- Ties the two side walls of a wafer-frame cassette together at the top and carries two folding handles.
- Datum: centre of this part's underside, x toward the walls, z up.
- Wall inner faces: x = ±131.25. Two M4 screws come through each wall at y = ±29, z = 6, and reach 8 mm in.
- Handle axes run along y at x = ±30, z = 7.1, on 3 mm m6 dowels 24 long, one per leg.
- Each handle is a U 8 thick and 98 wide, with legs 9 wide. It folds outward and must come to rest on this part; its grip then lies between x = ±74 and ±90.
- A cover lies 10.5 below the datum. Bars of a stacked cassette pass 13.5 above it.
- Load: a 200 N lift, 50 N up on each dowel.
- Cleanroom, washed in deionised water. 1,000 a year.

Everything the handles need, a floor to lie on and two supports for each pin, can run straight from wall to wall. That makes it an extrusion in 6063-T6: a floor 108 x 2.5, a 4 mm rail along each edge and two ribs 17 wide, all 13 high. It stays below the stacked bars.

The folded grips cross the ribs, so a 31 mm gap is milled at x = ±80, which leaves two long and four short blocks. The blocks' ends take the M4 threads, 12 deep.

Each pin hole is reamed 0.02 under size in line through rail and block, so the leg is held on both sides across 12.5 mm. The hole goes right through the block, and a pin can be driven on inward to free a handle.

The gaps are the weakest section. 100 N at 67 mm on a modulus of 354 mm³ gives 19 MPa, far below yield.

CAD program (CadQuery, mm):

```python
"""Top plate."""

import cadquery as cq

WIDTH = 286.5
HEIGHT = 205
WALL = 12
INNER = WIDTH / 2 - WALL
M4 = 4
PRESS = 0.02  # dowel holes are reamed so much under
TOP_W, TOP_T, TOP_FLOOR, RAIL = 108, 13, 2.5, 4
BLOCK_Y, BLOCK_W, GRIP_GAP_X, GRIP_GAP = 29, 17, 80, 31
TOP_Z, TOP_SCREW_Z = HEIGHT - TOP_T, 198
TOP_THREAD = 12
HANDLE_T = 8
HEEL_GAP = 0.6  # over the extruded floor
PIVOT_X, PIVOT_Z = 30, TOP_Z + TOP_FLOOR + HANDLE_T / 2 + HEEL_GAP
PIN_D = 3
PIN_HOLE = TOP_W / 2 - BLOCK_Y + BLOCK_W / 2  # through the block: a pin is driven on inward to free its handle

ON_FLOOR = (True, True, False)

plate = (
    cq.Workplane("XY")
    .box(2 * INNER, TOP_W, TOP_FLOOR, centered=ON_FLOOR)
    .rarray(1, TOP_W - RAIL, 1, 2)
    .box(2 * INNER, RAIL, TOP_T, centered=ON_FLOOR)
    .rarray(1, 2 * BLOCK_Y, 1, 2)
    .box(2 * INNER, BLOCK_W, TOP_T, centered=ON_FLOOR)
)

# gaps for the folded grips
gaps = (
    cq.Workplane("XY", origin=(0, 0, TOP_FLOOR))
    .rarray(2 * GRIP_GAP_X, 2 * BLOCK_Y, 2, 2)
    .rect(GRIP_GAP, BLOCK_W)
    .extrude(TOP_T)
)
plate = plate.cut(gaps)

for s in (-1, 1):
    side = cq.Plane((0, s * TOP_W / 2, PIVOT_Z - TOP_Z), (1, 0, 0), (0, s, 0))
    end = cq.Plane((s * INNER, 0, TOP_SCREW_Z - TOP_Z), (0, 1, 0), (s, 0, 0))
    plate = (
        plate.copyWorkplane(cq.Workplane(side))
        .rarray(2 * PIVOT_X, 1, 2, 1)
        .hole(PIN_D - PRESS, PIN_HOLE)
        .copyWorkplane(cq.Workplane(end))
        .rarray(2 * BLOCK_Y, 1, 2, 1)
        .hole(M4, TOP_THREAD)
    )

result = plate
```
